One finger of an underwater gripper swings on this pivot; we need 60 a year.

The gripper's head offers an acetal lug, 10.6 mm wide, whose rounded end lies 6 mm from the pivot's axis. A 2 mm lever of 316 steel stands on each side of the lug, their inner faces 11 mm apart and their outer faces 15 mm apart. Lug and levers will be bored to suit your size. The levers swing through some 32° each time the jaws open or shut, slowly.

At the drive's limit and at full depth, where the water helps to shut the jaws, the levers together load the pivot with up to 830 N. It is always wet, often with salt water and sand, and gets no grease. The crew swaps fingers on deck, so the pivot has to come out with simple tools and can't be allowed to work loose by itself.

Since the lug ends 6 mm from the axis, a 6 mm pin still leaves about 3 mm of acetal round it. The load allows that size: 830/(2 × 28.3) = 15 MPa in double shear, 35 MPa where the 2 mm levers bear, and 13 MPa on the lug.

Cold-drawn, ground 316 bar already has the diameter and finish of a bearing surface, so only the ends are turned. It is the levers' own metal, which avoids a galvanic pair in salt water; passivating finishes it.

A groove of 4 mm diameter near each end takes a standard E-clip, which can be pushed off with a screwdriver. Order the clips in stainless steel: the usual spring steel would rust through in salt water and let the pin out. The grooves' inner edges are 15.2 mm apart, so the levers keep 0.2 mm of play and can't bind. Each groove is 0.75 mm wide for a 0.7 mm clip, with 1.5 mm of pin beyond it. That makes 19.7 mm overall, and 0.4 mm chamfers help it in.

The model, in CadQuery:

```python
"""Short pin."""

import cadquery as cq

PIN_D = 6
FINGER_THICK = 11
LEVER_SHEET = 2
SIDE_PLAY, CLIP_GROOVE, CLIP_THICK, PIN_END = 0.2, 4, 0.7, 1.5
SHORT_SPAN = FINGER_THICK + 2 * LEVER_SHEET + SIDE_PLAY

span = SHORT_SPAN

end = span / 2 + CLIP_THICK + 0.05 + PIN_END
pin = cq.Workplane("XY").cylinder(2 * end, PIN_D / 2).faces("|Z").edges().chamfer(0.4)

# for DIN 6799 clips
groove = (
    cq.Workplane("XY")
    .workplane(offset=span / 2)
    .circle(7 / 2)
    .circle(CLIP_GROOVE / 2)
    .extrude(end - PIN_END - span / 2)
)
pin = pin.cut(groove).cut(groove.mirror("XY"))

result = pin
```
